A tiny motor, 5,000 rpm free and 0.5 mN m stalled, needs a gear on its knurled 1 mm shaft, which stands 9 mm out of the motor's face. It drives a 40-tooth gear of module 0.5 and 20 degrees, 4.44 times slower, at centres of 12.4 mm that may drift between 12.26 and 12.62 mm; that gear's teeth lie 6.5 to 8.5 mm from the motor's face. The first 2.3 mm of shaft must stay bare, so that the motor can be slipped into its mount with the gear already on. It runs dry, in a toy car built 2,000 times a year.

A ratio of 4.44 against 40 teeth leaves nine, few enough for the tooth roots to be undercut. A profile shift of 0.4 thickens them and suits the 12.4 mm centres. The tips are 5.8 mm across, and the teeth are thinned by only 0.06 mm, so the pair runs freely yet keeps more than one tooth in contact over the whole drift.

At stall the tooth force is 0.5 / 2.25 = 0.22 N, so moulded acetal is strong enough and needs no oil. The grip on a 1 mm shaft decides the length. At 5.5 mm, flush with the shaft's end, the pinion leaves 3.5 mm of shaft bare and covers the large gear with 0.5 mm over on the outer side.

The bore is 0.95 mm, a press fit on the knurl, with a lead-in at both ends so that it can go on either way round.

The part in CadQuery (millimetres):

```python
"""Pinion."""

from math import acos, cos, pi, radians, sin, tan
import cadquery as cq

PINION_PRESS = 0.05  # a moulded bore is this much under its shaft, as is usual for toy gears and wheels
LEAD_IN = 0.3
MODULE, PRESSURE_ANGLE, DEDENDUM = 0.5, 20, 1.4
PINION_THINNING = 0.06  # the pinion runs freely, with a contact ratio over 1, at centres from 12.26 to 12.62
PINION_TEETH, PINION_SHIFT, PINION_ADDENDUM, PINION_LENGTH = 9, 0.4, 0.9, 5.5
MOTOR_SHAFT_D = 1


def gear_section(teeth, shift, addendum, thinning):
    """Involute teeth, the first on +x."""
    angle, pitch_r = radians(PRESSURE_ANGLE), MODULE * teeth / 2
    base_r, tip_r, root_r = pitch_r * cos(angle), pitch_r + MODULE * (addendum + shift), pitch_r + MODULE * (shift - DEDENDUM)
    thickness = MODULE * (pi / 2 + 2 * shift * tan(angle)) - thinning

    def flank(r, side, turn=0):
        roll = acos(min(base_r / r, 1))
        a = turn + side * (thickness / 2 / pitch_r + tan(angle) - angle - tan(roll) + roll)
        return r * cos(a), r * sin(a)

    radii = [base_r + (tip_r - base_r) * (k / 5) ** 1.5 for k in range(6)]
    section = cq.Workplane("XY").moveTo(*flank(root_r, -1))
    for k in range(teeth):
        turn, gap = 2 * pi * k / teeth, 2 * pi * (k + 0.5) / teeth
        section = (
            section.lineTo(*flank(base_r, -1, turn))
            .spline([flank(r, -1, turn) for r in radii[1:]], includeCurrent=True)
            .threePointArc((tip_r * cos(turn), tip_r * sin(turn)), flank(tip_r, 1, turn))
            .spline([flank(r, 1, turn) for r in radii[-2::-1]], includeCurrent=True)
            .lineTo(*flank(root_r, 1, turn))
            .threePointArc((root_r * cos(gap), root_r * sin(gap)), flank(root_r, -1, turn + 2 * pi / teeth))
        )
    return section.close()


def press_bore(shaft_d, length, press):
    """A press bore along z, with a lead-in at each end."""
    r = (shaft_d - press) / 2
    return (
        cq.Workplane("XZ")
        .polyline([(0, 0), (r + LEAD_IN, 0), (r, LEAD_IN), (r, length - LEAD_IN), (r + LEAD_IN, length), (0, length)])
        .close()
        .revolve(360, (0, 0, 0), (0, 1, 0))
    )


result = (
    gear_section(PINION_TEETH, PINION_SHIFT, PINION_ADDENDUM, PINION_THINNING)
    .extrude(PINION_LENGTH)
    .cut(press_bore(MOTOR_SHAFT_D, PINION_LENGTH, PINION_PRESS))
)
```
